Flaps and ailerons turn on loose 4 mm pins of carbon fibre. Fixed hinges carry those pins from the wing's rear spar, sixteen in each aircraft and eighty a year.

Take the pin's axis as the datum. The spar's rear face stands 31 mm ahead of it. The spar is 2 mm plywood with a slot 5.2 mm wide and 8.2 mm high, level with the axis. At both ends of each surface a wing rib stands 6.8 mm from the middle of the last hinge.

The moving surface's round nose sweeps a radius of 24.6 mm about the pin. It is slotted 5.6 mm wide where the hinge enters, and the hinge may be up to 12 mm high there. A rib stands beside that slot.

A pushrod pulls the surface with 87 N at worst, shared by the two nearest hinges. Air adds about 5 N up or down on each. The surfaces move throughout the flight, outdoors and without grease.

Loads are light: 44 N along the hinge and 5 N across it. PA12 runs well on a dry pin, so I print the hinge in nylon powder, with the bore upright to keep it round. At eighty a year, many fit into one build and no mould is needed.

The hinge is 5 mm wide, which leaves 0.3 mm to the rib and to both edges of the slot. The eye is 10 mm across with a 4.3 mm bore, so 28.5 mm² of nylon holds the pull at 1.5 MPa. The neck is 7 mm high. The 5 N across it, at 29 mm, bends it with 3.6 MPa.

A tenon, 8 mm high and 2 mm long, fills the spar's slot and sets the height. Behind it a foot of 12 × 22 mm spreads the glue on the spar's face. The foot is 2 mm thick, so it stays 4 mm clear of the turning nose.

The part in CadQuery (millimetres):

```python
"""Hinge."""

import cadquery as cq

RIB_T = 2
HINGE_Y = 423
HINGE_PIN = 4
REAR_SPAR_Y = 390
HINGE_W, HINGE_EYE, HINGE_NECK, HINGE_PLAY = 5, 10, 7, 0.3
HINGE_TENON = 8

reach = HINGE_Y - REAR_SPAR_Y - RIB_T

neck = cq.Workplane("XY").box(reach, HINGE_W, HINGE_NECK).translate((-reach / 2, 0, 0))
tenon = cq.Workplane("XY").box(RIB_T, HINGE_W, HINGE_TENON).translate((-reach - RIB_T / 2, 0, 0))
foot = cq.Workplane("XY").box(2, 12, 22).translate((1 - reach, 0, 0))
pin = cq.Workplane("XZ").circle((HINGE_PIN + HINGE_PLAY) / 2).extrude(HINGE_W, both=True)

result = (
    cq.Workplane("XZ")
    .circle(HINGE_EYE / 2)
    .extrude(HINGE_W / 2, both=True)
    .union(neck)
    .union(tenon)
    .union(foot)
    .cut(pin)
)
```
